- Joins an android's head to its neck so that it nods about y and tilts about x. Datum: where both axes cross; z up, mm.
- Neck fork: cheeks at y = ±7.5. Head hangers: faces at x = −22 and 33.5.
- Four sleeves, 5 mm thick, carry the bearings on these axes. They end at y = ±5.5 and x = −20 and 31.5, each held by an M3 screw.
- Nod rod: M3 ball stud along y, seat at (20, 7, 0), 283 N.
- Tilt rod: M3 ball stud along x, pointing back, seat at (18.5, −24, 0), 225 N.
- Spring post: M3, upright at x = −10, seat at z = 6.
- Two padded pins on the front hanger, 7 mm thick, x = 26.5 to 33.5, at y = ±14, z = 15.9. They must stop the tilt at 22°, against 4.93 N m.
- Six a year.

The four pivots lie on two crossing axes and must stay true to each other, so this is one piece, milled from 6061 plate 12 mm thick. The top face at z = 6 seats the spring post and also meets the stop pins.

The body is 14 mm wide, which leaves 0.5 mm to each cheek. Every pivot has a 5 mm counterbore, 1.5 mm deep, so the sleeve is centred by metal and not by its screw.

An arm runs out to y = −28 for the tilt rod. At its root, 225 N × 17 mm over 348 mm³ gives 11 MPa in bending. The same arm meets one stop pin. For the other pin I add a wing on the far side. At 22° the pin touches 18.9 mm out, so the wing reaches 22. It is 4.5 mm thick: 260 N × 11.9 mm over 108 mm³ is 29 MPa, far below yield.

Six M3 threads are tapped in one jig, then the part is anodised black.

The part in build123d (millimetres):

```python
"""Gimbal cross."""

import math
from collections import namedtuple
from functools import cache
from build123d import *

Servo = namedtuple("Servo", "long wide below top offset tab_long tab_thick pitch rows hole face arm holes")
SERVOS = {"Micro": Servo(23, 12, 16, 7, 5.5, 32, 2, 28, (0,), 2.4, 13, 2, (8, 12)),
          "Mini": Servo(29, 13, 20, 10, 8, 40, 2, 35, (0,), 2.4, 15, 2, (10,)),
          "Standard": Servo(40, 20, 27.5, 9, 10, 54, 2.5, 48, (-5, 5), 3.4, 15, 3, (15, 22)),
          "Strong": Servo(40, 20, 27.5, 9, 10, 54, 2.5, 48, (-5, 5), 3.4, 15, 3, (16,))}
MICRO, MINI, STANDARD, STRONG = SERVOS.values()
BEARINGS = {"685": (5, 6.9, 9.4, 11, 5), "F685": (5, 6.9, 9.4, 11, 5), "6802": (15, 17.9, 21.2, 24, 5)}  # bore, inner ring, outer ring, outside, width
NOD_LEVER = 20
CROSS_X, CROSS_HALF, TILT_ARM_X = (-21.5, 33), 7, 18.5
TILT_SERVO = (-8, 84)  # y, height from the chin, which lies 54 below the datum
TILT_LEVER = STRONG.holes[0] - TILT_SERVO[0]
SLEEVE_PILOT = 1.5
CROSS_WING = (28.5, 22)
TILT_POST_X = -10
X, Y, Z = Vector(1, 0, 0), Vector(0, 1, 0), Vector(0, 0, 1)
CUT = Mode.SUBTRACT
sin = lambda angle: math.sin(math.radians(angle))
cos = lambda angle: math.cos(math.radians(angle))
level = lambda z: Plane.XY.offset(z)


def at(origin, z=Z, x=None):
    return Location(Plane(origin, x or (X if abs(Vector(z).X) < 0.9 else Y), z))


def outline(corners):
    """A face through corners (u, v), or (u, v, radius) where one is rounded."""
    points, bends = [Vector(*c[:2]) for c in corners], []
    for k, (p, corner) in enumerate(zip(points, corners)):
        a, b = (points[k - 1] - p).normalized(), (points[(k + 1) % len(points)] - p).normalized()
        half, r = a.get_angle(b) / 2, corner[2] if len(corner) > 2 else 0
        bends += [(p + a * r * cos(half) / sin(half), p + (a + b).normalized() * (r / sin(half) - r), p + b * r * cos(half) / sin(half)) if r else (p,)]
    edges = []
    for before, here in zip(bends[-1:] + bends, bends):
        edges += [Edge.make_line(before[-1], here[0])] if (before[-1] - here[0]).length > 1e-6 else []
        edges += [Edge.make_three_point_arc(*here)] if len(here) > 1 else []
    return Face(Wire(edges))


def slab(shape, plane, rise):
    return Solid.extrude(plane * (shape if isinstance(shape, Face) else outline(shape)), rise)


def rod(start, along, d, long):
    return Solid.make_cylinder(d / 2, long, Plane(at(start, along)))


def turned(profile):
    """A solid turned about Z from its profile of (radius, z)."""
    return Solid.revolve(Plane.XZ * outline(profile), 360, Axis.Z)


def piece(builder):
    """The finished piece; chips that its cuts have freed are dropped."""
    return Part([max(builder.part.solids(), key=lambda s: s.bounding_box(optimal=False).diagonal)])


def tapped(start, along, d, deep):
    """A blind tapped hole, with the drilled hole that runs on under its thread."""
    core = (d - {3: 0.5, 4: 0.7, 5: 0.8}[d]) / 2
    return at(start, along) * turned([(0, 0), (d / 2, 0), (d / 2, deep), (core, deep), (core, deep + 1.5), (0, deep + 1.5 + core * 0.6)])


CROSS_T, CROSS_DEPTH, NOD_PIN_DEPTH = 12, 7, 5
CROSS_OUTLINE = [(CROSS_X[0], -CROSS_HALF), (TILT_ARM_X, -CROSS_HALF, 4), (TILT_ARM_X, -TILT_LEVER - 4), (CROSS_X[1], -TILT_LEVER - 4),
                 (CROSS_X[1], CROSS_WING[1]), CROSS_WING, (CROSS_WING[0], CROSS_HALF, 3.5), (CROSS_X[0], CROSS_HALF)]
CROSS_PIVOTS = [((CROSS_X[0], 0, 0), X), ((CROSS_X[1], 0, 0), -X), ((0, -CROSS_HALF, 0), Y), ((0, CROSS_HALF, 0), -Y)]


@cache
def make_gimbal_cross():
    with BuildPart() as p:
        add(slab(CROSS_OUTLINE, level(-CROSS_T / 2), Z * CROSS_T))
        add([rod((0, -CROSS_HALF, 0), Y, 3, 2 * CROSS_HALF), rod((TILT_POST_X, 0, CROSS_T / 2), -Z, 3, CROSS_T), tapped((TILT_ARM_X, -TILT_LEVER, 0), X, 3, NOD_PIN_DEPTH)], mode=CUT)
        add([tapped((CROSS_X[0], 0, 0), X, 3, CROSS_DEPTH), tapped((CROSS_X[1], 0, 0), -X, 3, CROSS_DEPTH), tapped((NOD_LEVER, CROSS_HALF, 0), -Y, 3, NOD_PIN_DEPTH)], mode=CUT)
        add([rod(mouth, along, BEARINGS["685"][0], SLEEVE_PILOT) for mouth, along in CROSS_PIVOTS], mode=CUT)  # seats of the four sleeves
    return piece(p)


result = make_gimbal_cross()
```
